- Holds a straight-toothed pinion on the shaft of a 7 kW servo motor that hangs shaft-down in a grease-filled gear room.
- The shaft is 35 across, with an M8 thread in its end.
- The pinion has a 35 mm bore and a keyway that reaches 20.8 mm from the axis. Its root circle is 64.5 across, and it stands 1 mm beyond the shaft's end.
- The room's cast floor lies 18 mm below the pinion; the M8 screw's head takes 8 of that. The screw is of class 12.9 and is fitted with thread locker.
- One per robot, 300 a year.

Straight teeth make no thrust, so this washer only has to keep the pinion against the motor's shoulder. It must bear on the pinion and not on the shaft, which the 1 mm step ensures as long as the washer stays flat.

An outside diameter of 45 mm gives a 5 mm wide ring round the bore, of which the 0.5 mm chamfers on washer and pinion leave 4 mm to bear. It also covers the keyway, so the key can't drop into the gears. It stays well inside the root circle.

At 5 mm thick, with the screw's head below, it leaves 5 mm to the cast floor. The hole is 9 mm for the M8 screw. The washer is too thin for that screw's full torque, though. With C45 that yields at 340 MPa, it dishes into the bore at about 2π x 340 x 5² / 4 = 13 kN, or 15 kN with the width of the screw's head counted; the screw would pull about 29 kN and press the washer onto the shaft. So the screw is tightened to only 8 N m, which the program below notes for the assembly drawing. At a torque factor of 0.2 that gives 8 / (0.2 x 0.008) = 5000 N, a third of what dishes the washer and ample for a pinion of under 2 kg; the thread locker keeps the screw from turning. The washer is parted off C45 bar and tumbled; in grease, oil is enough against rust.

The part in build123d (millimetres):

```python
"""Waist end washer."""

import math
from collections import namedtuple
from functools import cache
from build123d import *

def polar(r, angle, centre=(0, 0)):
    return centre[0] + r * math.cos(math.radians(angle)), centre[1] + r * math.sin(math.radians(angle))


DRAFT = 1.5
STOCK = 4
LEAD_IN = 1
PITCH = {3: 0.5, 4: 0.7, 5: 0.8, 6: 1, 8: 1.25, 10: 1.5, 12: 1.75, 16: 2}
CLEARANCE = {3: 3.4, 4: 4.5, 5: 5.5, 6: 6.6, 8: 9, 10: 11, 12: 13.5, 16: 17.5}
DRILL_POINT, CUTTER = 118, 20
SNUG = 0.02
RIM_BREAK, RIM_TIP = 1, 1.5  # the chamfer round a faced boss, wide enough for the casting's scatter, and how deep its cutter's point runs
DOWEL_FLOAT = 1  # each way along the slot that takes a reducer's dowel
SEAL_LEAD = (2.5, 5)  # rise and length of the cone that opens a seal's lip, to DIN 3760
Servo = namedtuple("Servo", "name frame flange body cap_d cap pilot circle screw shaft length collar key end_screw box sockets kg rated peak")
BIG_SERVO = Servo("AC servo motor 180 frame, 380 V 7 kW 33.4 N m, to 4000 rpm, with 24 V spring brake of 72 N m and absolute encoder", 180, 20, 370, 110, 80, 114.3, 200, 12, 35, 79, (42, 9), (10, 8, 50), 8, (84, 48, 270, 362), (23, 17), 42, 33.4, 100)
SMALL_SERVO = Servo("AC servo motor 130 frame, 380 V 2 kW 9.6 N m, to 3000 rpm, with 24 V spring brake of 12 N m and absolute encoder", 130, 12, 180, 84, 50, 110, 145, 8, 22, 55, (28, 7), (6, 6, 32), 6, (62, 34, 130, 176), (17, 17), 10, 9.6, 24)


def belt_normal(a, ra, b, rb):
    """The way that the straight run from one round to the next looks."""
    return math.degrees(math.atan2(b[1] - a[1], b[0] - a[0]) - math.acos(max(-1, min(1, round((ra - rb) / math.dist(a, b), 12)))))


def outline(rounds, inset=0.0):
    """The line that a belt takes about the rounds."""
    circles = []
    for k, item in enumerate(rounds):
        if not isinstance(item, tuple):
            (xa, ya, ra), (xb, yb, rb) = rounds[k - 1], rounds[(k + 1) % len(rounds)]
            span = math.dist((xa, ya), (xb, yb))
            turn = math.acos(((ra + item) ** 2 + span ** 2 - (rb + item) ** 2) / (2 * (ra + item) * span))
            item = (*polar(ra + item, math.degrees(math.atan2(yb - ya, xb - xa) - turn), (xa, ya)), -item)
        circles.append((item[:2], item[2] - inset))
    pairs = list(zip(circles, circles[1:] + circles[:1]))
    normals = [belt_normal(*a, *b) for a, b in pairs]
    edges = []
    for k, ((a, ra), (b, rb)) in enumerate(pairs):
        swing = (normals[k] - normals[k - 1]) % 360 - 360 * (ra < 0)
        edges.append(Edge.make_three_point_arc(*(polar(ra, normals[k - 1] + swing * share, a) for share in (0, 0.5, 1))))
        if math.dist(start := polar(ra, normals[k], a), end := polar(rb, normals[k], b)) > 1e-3:
            edges.append(Edge.make_line(start, end))
    return Wire(edges)


def slab(rounds, z0, z1, edge=0, on=Plane.XY, draft=DRAFT, inset=0.0):
    """A drafted plate, widest at z0, its far edge rounded."""
    wires = [on.offset(z) * outline(rounds, inset + abs(z - z0) * math.tan(math.radians(draft))) for z in (z0, z1)]
    plate = Solid.make_loft(wires, ruled=True)
    far = plate.faces().filter_by(on).sort_by(Axis(on.origin, on.z_dir * (z1 - z0)))[-1]
    return plate.fillet(edge, far.edges()) if edge else plate


def revolved(points, on=Plane.XY):
    with BuildPart() as ring:
        with BuildSketch(Plane.XZ):
            Polygon(*(p for k, p in enumerate(points) if math.dist(p, points[k - 1]) > 1e-6), align=None)
        revolve(axis=Axis.Z)
    return ring.part if on is Plane.XY else on * ring.part


Faced = namedtuple("Faced", "name on d inner rim", defaults=[0, 0])  # rim: the diameter of the cast boss, whose edge is chamfered
Flat = namedtuple("Flat", "name on wide high")
Broken = namedtuple("Broken", "name on long")  # a chamfer on the edge along the plane's y, with the metal toward -x
Notched = namedtuple("Notched", "name on wide long")  # a flat that a cutter's side makes, reaching in from the plane's +x
Bored = namedtuple("Bored", "name on d depth cored top lead", defaults=[0, 0, LEAD_IN])
Slotted = namedtuple("Slotted", "name on d depth")  # for a dowel of that diameter, along the plane's x
Sunk = namedtuple("Sunk", "name on points d depth mouth", defaults=[0])
Reamed = namedtuple("Reamed", "name on points d depth mouth", defaults=[0])
Tapped = namedtuple("Tapped", "name on points d depth fine mouth", defaults=[0, 0])


def pilot(holes):
    """Diameter and full depth of the drill that a hole starts with."""
    if isinstance(holes, Tapped):
        pitch = holes.fine or PITCH[holes.d]
        return round(holes.d - pitch + 0.01, 1), holes.depth + math.ceil(3 * pitch)
    return (holes.d - 0.15, holes.depth) if isinstance(holes, Reamed) else (holes.d, holes.depth)


def drill_tip(d):
    return d / 2 / math.tan(math.radians(DRILL_POINT / 2))


def flat_bottomed(holes):
    return isinstance(holes, Sunk) or pilot(holes)[0] > 25


def slot_outline(slot):
    return [(way * DOWEL_FLOAT, 0, (slot.d + SNUG) / 2) for way in (-1, 1)]


def chips(feature):
    """What a feature takes out of the piece."""
    if isinstance(feature, Flat):
        return [feature.on * Solid.make_box(feature.wide, feature.high, STOCK + 1, Plane((-feature.wide / 2, -feature.high / 2, 0)))]
    if isinstance(feature, Broken):
        wedge = Wire.make_polygon([(x - RIM_BREAK, -feature.long / 2, z) for x, z in ((-1, 1), (RIM_TIP, -RIM_TIP), (2 * RIM_TIP + 1, 1))])
        return [feature.on * Solid.extrude(Face(wedge), (0, feature.long, 0))]
    if isinstance(feature, Notched):
        return [feature.on * slab([(way * feature.long / 2, CUTTER / 2, CUTTER / 2) for way in (-1, 1)], -feature.wide / 2, feature.wide, on=Plane.YZ, draft=0)]
    if isinstance(feature, Slotted):
        return [feature.on * Solid.extrude(Pos(0, 0, 1) * Face(outline(slot_outline(feature))), (0, 0, -1 - feature.depth))]
    r = feature.d / 2
    if isinstance(feature, Faced):
        broken = [(feature.rim / 2 - RIM_BREAK + k * RIM_TIP, -deep) for k, deep in enumerate((0, RIM_TIP, 0)) if feature.rim]
        return [revolved([(feature.inner / 2, 0), *broken, (r, 0), (r, STOCK + 1), (feature.inner / 2, STOCK + 1)], feature.on)]
    if isinstance(feature, Bored):
        return [revolved([(0, 0.5 - feature.top), (r + feature.lead + 0.5, 0.5 - feature.top), (r, -feature.top - feature.lead), (r, -feature.depth), (0, -feature.depth)], feature.on)]
    d, deep = pilot(feature)
    point = [(0, -deep)] if flat_bottomed(feature) else [(web, -deep - drill_tip(d - 0.1)) for web in (0.05, 0)]
    mouth = [(r + feature.mouth + 1, 1), (r, -feature.mouth)] if feature.mouth else [(r, 1)]
    hole = revolved([(0, 1), *mouth, (r, -feature.depth), (d / 2, -feature.depth), (d / 2, -deep), *point])
    return [feature.on * (Pos(at) * hole) for at in feature.points]


Turned = namedtuple("Turned", "start outside inside edge threads holes roots leads", defaults=[(), 0.5, (), (), {}, ()])


def contour(start, steps, edge, way, leads=()):
    """The (radius, z) corners of an outside (1) or inside (-1) row of steps, each standing edge chamfered."""
    points = []
    for k, (d, end) in enumerate(steps):
        for z, other, along in ((steps[k - 1][1] if k else start, k - 1, 1), (end, k + 1, -1)):
            rise = way * (d - steps[other][0]) / 2 if 0 <= other < len(steps) else math.inf
            c, long = SEAL_LEAD if z in leads else [min(edge, rise)] * 2
            points += [(d / 2 - way * c, z), (d / 2, z + along * long)][::along] if rise > 0.1 and d else [(d / 2, z)]
    return [p for k, p in enumerate(points) if not k or math.dist(p, points[k - 1]) > 1e-6]


def turned(sizes):
    inside = contour(sizes.start, sizes.inside, sizes.edge, -1) or [(0, sizes.start), (0, sizes.outside[-1][1])]
    with BuildPart() as piece:
        with BuildSketch(Plane.XZ) as half:
            Polygon(*contour(sizes.start, sizes.outside, sizes.edge, 1, sizes.leads), *inside[::-1], align=None)
            for (d, z), (next_d, _) in zip(sizes.outside, sizes.outside[1:]):
                if z in sizes.roots:
                    fillet(half.vertices().sort_by_distance((min(d, next_d) / 2, z, 0))[0], sizes.roots[z])
        revolve(axis=Axis.Z)
        for holes in sizes.holes:
            add(chips(holes), mode=Mode.SUBTRACT)
    return piece.part


def tube(outside, bore, length, edge=0.5):
    return Turned(0, [(outside, length)], [(bore, length)], edge)


END_WASHER = 5  # the waist's dishes into the pinion's bore at 15 kN, so its M8 screw is tightened to only 8 N m
WAIST_WASHER, FLANGE_WASHER = (tube(servo.shaft + 10, CLEARANCE[servo.end_screw], END_WASHER) for servo in (BIG_SERVO, SMALL_SERVO))


@cache
def make_waist_end_washer():
    return turned(WAIST_WASHER)


result = make_waist_end_washer()
```
